The encoder room of a servo motor needs a lid that comes off for service.
- The housing has a bore of 44 mm, 4.3 mm deep, in a face 54 mm square, not counting a connector pad on top. Three corners of that face are relieved: two from 20 mm off the axis, and the one beside the pad from 15.5 mm to the side, at the pad's flank, and about 20 mm up. The fourth is full, under the pad.
- M3 threads in the face: four, on a rectangle of 47 x 31 mm. The threads are 7 mm deep and the screws are M3 x 10.
- A loop of signal wires lies behind the encoder and comes to within 4.4 mm of the joint face. It must not be pinched.
- Dust and splashing water outside, IP64.
- It carries no load beyond handling.
- 3,000 a year; it should follow the housing's outline.

The lid is 4 mm thick at its edge, which leaves the M3 x 10 screws 6 mm of thread. It is die-cast in A380, and only the joint face and the spigot are turned, with the holes drilled in a jig.

The seal is on the spigot: 43.97 mm across, 3.8 mm long, with a groove that squeezes a 1 mm O-ring by 20%. The screws lie outside it, at 28 mm radius, so none of them opens a way into the room, and their tightness doesn't set the squeeze.

A solid spigot would be a thick lump to cast and would leave the wire loop well under a millimetre. I hollow it out to 38 mm across, down to 2.5 mm of lid, so the wires have more than 5 mm behind them.

The outline lies 0.3 mm inside the housing's, so a small mismatch of the castings doesn't show as an overhang. I take it from the housing's face at the joint, where the draft has narrowed the 55 mm square to 54.0 mm. A lid drawn 0.3 mm inside the full square would stand 0.17 mm proud on each free side, and with three equal reliefs its corner beside the pad would jut out 4.2 mm. So the lid is 53.4 mm across at the joint, and the relief beside the pad starts 15.2 mm to the side of the axis. Upward it starts at 19.7 mm, because the screw hole beneath it is 15.5 mm up. The side toward the pad has the pad's face behind it and stays 27.2 mm from the axis.

The flanks pass close to the screws, so the outer wall leans by only 1.5 degrees and its edge is rounded by 0.3 mm. That leaves a flat seat to 2.79 mm from each screw's axis, under heads of 2.75 mm radius; a rounding of 0.8 mm would leave 2.3 mm.

The model, in build123d:

```python
"""Rear cover."""

from collections import namedtuple
from functools import cache
from math import copysign, cos, radians, sin, tan
from build123d import *

Turned = namedtuple("Turned", "outside inside grooves", defaults=((), ()))
QUARTERS = (0, 90, 180, 270)
COVER_L = 4
SLIP = 0.03  # off a spigot
STOCK = 0.5  # on cast faces that are machined
DRAFT = 0.8
SHORT_DRAFT = 1.5
SWING = 100  # outside any turned face
CORD_GROOVE = 1.5
CORD_DEPTH = 0.8
CLEAR = {1.6: 1.8, 2: 2.4, 2.5: 2.9, 3: 3.4, 4: 4.3}
SQUARE = 55
SPIGOT_L = 3.8
SPIGOT_GROOVE = 1.1
HALF = SQUARE / 2
COVER_CORNER = (20, 2.5, 2)
COVER_HALF, COVER_PAD_SIDE = 27, -15.5  # the housing's flanks and its pad's, where their draft ends at the joint
COVER_SCREWS = (47, 31)
COVER_SEAT = 44
COVER = Turned([(COVER_SEAT - SLIP, -SPIGOT_L, 0.4), (COVER_SEAT - SLIP, 0), (SWING, 0), (SWING, COVER_L + 1)], (), [(COVER_SEAT - 2 * CORD_DEPTH, -SPIGOT_GROOVE - CORD_GROOVE, CORD_GROOVE)])


def polar(r, angle):
    return r * cos(radians(angle)), r * sin(radians(angle))


def spun(point, angle):
    """A corner turned about the origin; its radius stays."""
    c, s = polar(1, angle)
    return (point[0] * c - point[1] * s, point[0] * s + point[1] * c, *point[2:])


def level(z):
    return Plane.XY.offset(z)


def outline(corners, plane=Plane.XY):
    """A face through corners (x, y[, radius]), counter-clockwise."""
    with BuildSketch(plane) as sketch:
        Polygon(*[corner[:2] for corner in corners], align=None)
        for x, y, radius in (corner for corner in corners if len(corner) == 3):
            fillet(sketch.vertices().sort_by_distance((x, y, 0))[0], radius)
    return sketch.sketch


def inset(corners, by):
    """The same corners with every side moved inward; no radius falls under 0.4."""
    moved = []
    for before, corner, after in zip(corners[-1:] + corners[:-1], corners, corners[1:] + corners[:1]):
        coming, going = (Vector(corner[:2]) - Vector(before[:2])).normalized(), (Vector(after[:2]) - Vector(corner[:2])).normalized()
        mitre = (coming + going) * (by / (1 + coming.dot(going)))
        moved.append((corner[0] - mitre.Y, corner[1] + mitre.X, *(max(r - copysign(1, coming.cross(going).Z) * by, 0.4) for r in corner[2:])))
    return moved


def drafted(corners, wide, narrow, angle=DRAFT):
    """The two ends of a prism that has its full outline at z = wide and its draft toward z = narrow."""
    return [outline(corners, level(wide)), outline(inset(corners, abs(narrow - wide) * tan(radians(angle))), level(narrow))]


def relieved(relief, outer, inner, quarters=QUARTERS, half=HALF):
    """The motor's square with its corners relieved."""
    return [spun(corner, angle) for angle in quarters for corner in ((half, relief, outer), (relief, relief, inner), (relief, half, outer))]


def contours(shape):
    """The outside and the bore of a turned shape as points (diameter, z), with the chamfers cut."""
    bore = list(shape.inside) or [(0, shape.outside[0][1]), (0, shape.outside[-1][1])]
    ring, cut = list(shape.outside) + bore[::-1], []
    for before, corner, after in zip(ring[-1:] + ring[:-1], ring, ring[1:] + ring[:1]):
        here = Vector(corner[0] / 2, corner[1])
        ends = [here + (Vector(d / 2, z) - here).normalized() * corner[2] for d, z, *_ in (before, after)] if corner[2:] else [here]
        cut.append([(2 * end.X, end.Y) for end in ends])
    return sum(cut[:len(shape.outside)], []), sum(cut[len(shape.outside):], [])[::-1]


def half_section(shape):
    """The face that is revolved about z to give a turned shape."""
    outside, bore = contours(shape)
    with BuildSketch(Plane.XZ) as sketch:
        Polygon(*[(d / 2, z) for d, z in outside + bore[::-1]], align=None)
        for root, z, width in shape.grooves:
            lands = [a[0] for side in (outside, bore) for a, b in zip(side, side[1:]) if a[1] < z + width / 2 < b[1]]
            land = min(lands, key=lambda d: abs(d - root))
            with Locations((land / 2, z + width / 2)):
                Rectangle(abs(land - root), width, mode=Mode.SUBTRACT)
    return sketch.sketch


def solid_section(*corners):
    return half_section(Turned(corners))


@cache
def rear_cover_casting():
    nose = -SPIGOT_L - STOCK
    with BuildPart() as part:
        relief, outer, inner = COVER_CORNER
        top = [(COVER_HALF, HALF, outer), (COVER_PAD_SIDE, HALF, outer), (COVER_PAD_SIDE, relief, inner), (-COVER_HALF, relief, outer)]
        loft(drafted(inset(top + relieved(*COVER_CORNER, quarters=QUARTERS[2:], half=COVER_HALF), 0.3), -STOCK, COVER_L, SHORT_DRAFT), ruled=True)
        fillet(part.edges().group_by(Axis.Z)[-1], 0.3)  # leaves a flat seat under the screws' heads
        revolve(solid_section((COVER_SEAT + 0.8, nose), (COVER_SEAT + 1.2, 0)), Axis.Z)
        revolve(outline([(0, nose), (19.2, nose), (18.7, 1.5, 1.5), (0, 1.5)], Plane.XZ), Axis.Z, mode=Mode.SUBTRACT)
    return part.part


with BuildPart() as part:
    add(rear_cover_casting())
    revolve(half_section(COVER), Axis.Z, mode=Mode.INTERSECT)
    with GridLocations(*COVER_SCREWS, 2, 2):
        Hole(CLEAR[3] / 2)

result = part.part
```
